- Covers the spinning cutter of a hand-held wire stripper and holds its wire guide. The worker unscrews it by hand to clean the cutter.
- Datum: its seat on the collar, z = 0, forward positive.
- Collar: M32 × 1.5 external thread, 8.5 mm long.
- Cutter, at up to 10,000 rpm: 25 mm across up to z = 8, then narrowing from 22 mm to 20 mm at z = 26, 17.5 mm to z = 32.5, and arms within 15.6 mm to z = 50. The cutting happens between z = 46 and 50.
- Wire guide: M20 × 1 internal thread, 4.5 mm deep, seating at z = 50; its front is at z = 58.
- The worker must see the wire being cut, and varnish dust must get out there. Fingers should stay out.
- A knock of 100 N may hit the guide from any side.
- 5,000 a year.

Seeing the wire calls for a clear material and knocks for a tough one, so this is polycarbonate, injection moulded in a polished cavity. An unscrewing core forms the M32 thread; split jaws form the nose thread and the slots. The ribs' sides narrow outward by 1° each. Radial sides would flare by 9° on the two ribs that face the jaws, and catch by about 0.1 mm a side.

The shell is a cone that follows the cutter, with a 1.8 mm wall at the neck. At z = 31 its bore is 19 mm, about 0.7 mm clear of the cutter all round. Four low ribs give the fingers a hold for unscrewing.

Two slots run round half of the nose, for view and dust: from z = 40.5 to 43.5 and from z = 46 to 49. The wall between them is clear. Each is 3 mm wide at its ends and, with the jaws' draft, 3.4 mm at its middle. They stop 0.5 mm short of the plane where the jaws part, since the jaws would scrape along the core there. Fingers and knocks set this shape:

- The arms spin about 3 mm inside the nose's outer face, at up to 10,000 rpm. A single window of 9.8 mm would let a fingertip reach them. ISO 13857 asks for 2 mm of distance behind a slot of up to 4 mm, so these slots keep fingers out.
- A knock toward the closed side gives 100 × 17.5 = 1,750 N mm, about 20 MPa in the remaining half ring. A knock across it also twists the half ring, up to 37 MPa in shear if nothing restrains it. That is close to yield, so it must be tested.

The wall is thinnest at z = 50, where the nose thread leaves only 0.6 mm. The front slot ends 1 mm short of it, so the thread stands on a full ring: 100 × 8 = 800 N mm gives about 5 MPa there, against 35 MPa in a half ring. Beside the slot's ends the load hasn't yet spread round the ring, so the stress lies between the two. The slots' corners are rounded to 1 mm, because polycarbonate cracks from sharp corners.

The knocks must be tested on this shape, from the closed side, the slotted side and across.

CAD program (OpenSCAD, mm):

```openscad
// Guard. z = 0 is the rim that seats on the collar.
// The nose points to negative z: the brief's z = 50 is -50 here.

$fn = 96;

DRAFT = 0.6;
GUARD_THREAD = 32;
GUARD_R = 18.2;
GUARD_BASE = 10;
GUARD_CONE = 31;
GUARD_L = 50;
GUARD_WALL = 1.8;
GUARD_NECK_R = 11.3;
GUARD_TIP_R = 10.6;
SLOT_AT = [40.5, 46];
SLOT_W = 3;
SLOT_ROUND = 1;
SLOT_INSET = 0.5;  // from the plane where the jaws part
GUARD_RIB_W = 4.5;
GUARD_RIB_H = 0.6;
GUIDE_THREAD = 20;
GUIDE_GRIP = 4.5;
NOSE_BORE_R = 8;
eps = 0.01;

function lean(length, angle = DRAFT) = length * tan(angle);

end = -GUARD_L - GUIDE_GRIP;
shoulder_r = GUARD_R - lean(GUARD_BASE);

module guard_room() {
    thread_r = GUARD_THREAD / 2;
    bore_end_r = NOSE_BORE_R - lean(GUIDE_GRIP);
    rotate_extrude()
        polygon([
            [0, eps], [thread_r + 0.5, eps], [thread_r + 0.5, 0],
            [thread_r, -0.5], [thread_r, -GUARD_BASE],
            [GUARD_NECK_R - GUARD_WALL, -GUARD_CONE],
            [GUARD_TIP_R - GUARD_WALL, -GUARD_L],
            [NOSE_BORE_R, -GUARD_L - 0.6],
            [bore_end_r, end], [bore_end_r, end - eps], [0, end - eps]
        ]);
}

// Two slots round half of the nose, to watch the blades and let the dust out.
// They are too narrow for a fingertip and end short of the nose thread.
module guard_slots(reach = 13) {
    rotate([90, 0, 0])
        linear_extrude(height = 2 * (GUARD_NECK_R + 1), center = true)
            for (z = SLOT_AT)
                translate([-SLOT_INSET, 0])
                    offset(r = SLOT_ROUND) offset(delta = -SLOT_ROUND)
                        polygon([
                            [0, -z - SLOT_W], [0, -z],
                            [-reach, -z + lean(reach, 1)],
                            [-reach, -z - SLOT_W - lean(reach, 1)]
                        ]);
}

module guard_body() {
    rotate_extrude()
        polygon([
            [0, 0], [GUARD_R, 0], [shoulder_r, -GUARD_BASE],
            [GUARD_NECK_R, -GUARD_CONE], [GUARD_TIP_R, -GUARD_L],
            [GUIDE_THREAD / 2, -GUARD_L], [GUIDE_THREAD / 2, end + 0.4],
            [GUIDE_THREAD / 2 - 0.4, end], [0, end]
        ]);
}

// The sides narrow outward by 1 degree each, so that the jaws release them.
module rib() {
    root = GUARD_NECK_R - 1;
    half = GUARD_RIB_W / 2;
    top_half = half - lean(GUARD_R - root, 1);
    intersection() {
        rotate_extrude()
            polygon([
                [shoulder_r - 0.8, -GUARD_BASE],
                [shoulder_r - 0.2, -GUARD_BASE - 2.3],
                [GUARD_NECK_R + GUARD_RIB_H + 0.3, 1 - GUARD_CONE],
                [GUARD_NECK_R - 0.5, -GUARD_CONE]
            ]);
        translate([0, 0, -GUARD_L])
            linear_extrude(height = GUARD_L)
                polygon([
                    [root, -half], [GUARD_R, -top_half],
                    [GUARD_R, top_half], [root, half]
                ]);
    }
}

difference() {
    union() {
        guard_body();
        // four finger ribs on the cone
        for (i = [0 : 3])
            rotate([0, 0, i * 90])
                rib();
    }
    guard_room();
    guard_slots();
}
```
